A corner box with electronics needs its sloping front closed, next to a ring that turns.

- It rests on two parallel braces, each 30 mm wide and 304 mm long, with centre lines 67.5 mm each side of the box's middle.
- M6 nuts slide in a slot along each brace's centre line.
- Side plates stand 165 mm apart. Two rails with a cross member between them close the lower end of the 304 mm length, and two uprights with another close the upper end.
- The ring sweeps past about 90 mm above the braces. Stay below 60 mm, screws included.
- The cover comes off for service and is handled by its edges.
- It carries no load but its own weight and an occasional hand.

Sixty a year are wanted.

The opening is 304 × 165 mm and flat, so a plain sheet does it. I make it 303 × 164 mm, which leaves half a millimetre on every side for cutting and coating.

The sheet is 3 mm 5052, so a hand does not dent it between the braces. With washers and M6 heads it stands about 11 mm above them, far below the ring.

Four screws sit over the brace centre lines, 98 mm each way from the middle. Their holes are slots, 20 × 6.6 mm, along the braces, so the nuts need no exact setting.

It is cut by laser. The plate is too long for the shop's tumbler, so its edges are broken on the mill. It is then anodised clear.

The part in CadQuery (millimetres):

```python
"""Box slope."""

import math
import cadquery as cq

DEPTH = 165
PROFILE = 30
M6_CLEAR = 6.6
PLATE_T, PLATE_R = 3, 2  # thickness and corner radius
PLATE_SLOT = 20
RAIL_Y = (DEPTH - PROFILE) / 2
BOX = 245
BOX_BRACE_SCREW = 98  # each way from the brace's middle
SLOPE_L = (BOX - PROFILE) * math.sqrt(2)


def screw_slots(plate, screws):
    """Slots for M6 screws at (x, y): each runs from just behind its screw towards +x."""
    return (
        plate.faces(">Z")
        .workplane(origin=(0, 0, 0))
        .pushPoints([(x + PLATE_SLOT / 4, y) for x, y in screws])
        .slot2D(PLATE_SLOT, M6_CLEAR)
        .cutThruAll()
    )


SLOPE_SCREWS = [(x * BOX_BRACE_SCREW, y * RAIL_Y) for y in (-1, 1) for x in (-1, 1)]

slope = (
    cq.Workplane("XY")
    .box(round(SLOPE_L) - 1, DEPTH - 1, PLATE_T, centered=(True, True, False))
    .edges("|Z")
    .fillet(PLATE_R)
)
slope = screw_slots(slope, SLOPE_SCREWS)

result = slope
```
